Design the nut that clamps a 280 mm diamond blade between two flanges on the right-hand spindle of a saw.

- The spindle's end has a left-hand thread M24 x 2, so that the cut tends to tighten the nut. It reaches 20 beyond the outer flange's face.
- That flange has a bore of 32 with a 0.5 chamfer, and is 76 across. The nut bears directly on it.
- A pin between the flanges carries the torque, 8.3 N m in normal running.
- A carriage passes 41 above the spindle's axis and may run over the nut.
- It is undone at every blade change, with an ordinary spanner, in graphite dust.
- Quantity: 30 a year.

The flange's bore is larger than the thread, and this decides the nut's size. With its chamfer the bore opens to 33. A common M24 nut, 36 across flats, would bear on a ring hardly 1.5 wide. At 41 across flats the ring runs from 33 to 40.8, nearly 4 wide and 450 mm² in area, so no loose washer is needed.

Across its corners the nut is 47, so it turns 17 below the carriage. It is 20 long, which uses the whole thread and ends flush with the spindle.

It is made of C45, because it is tightened often and the grit wears its thread and flats, and it is blackened. The corners are chamfered at both ends. The thread is left-handed to match the spindle.

The part in OpenSCAD (millimetres):

```openscad
// Right blade nut.

$fn = 96;

BLADE_THREAD = [24, 2];
BLADE_NUT_FLATS = 41;  // it bears on the flange round the bore, which opens to 33
BLADE_NUT_L = 20;

eps = 0.01;

// Revolves corners [diameter, z] about Z.
module turn(profile) {
    rotate_extrude()
        polygon([for (p = profile) [p[0] / 2, p[1]]]);
}

module hexagon(flats) {
    circle(r = flats / 2 / cos(30), $fn = 6);
}

// A hexagon on z = 0 with its corners chamfered.
module hex_body(flats, height) {
    over = 1.2 * flats;
    rise = 0.08 * flats;
    intersection() {
        linear_extrude(height) hexagon(flats);
        turn([[0, 0], [flats - 0.2, 0], [over, rise], [over, height - rise], [flats - 0.2, height], [0, height]]);
    }
}

module blade_nut() {
    difference() {
        hex_body(BLADE_NUT_FLATS, BLADE_NUT_L);
        translate([0, 0, -eps])
            cylinder(d = BLADE_THREAD[0], h = BLADE_NUT_L + 2 * eps);
    }
}

blade_nut();  // left-hand thread
```
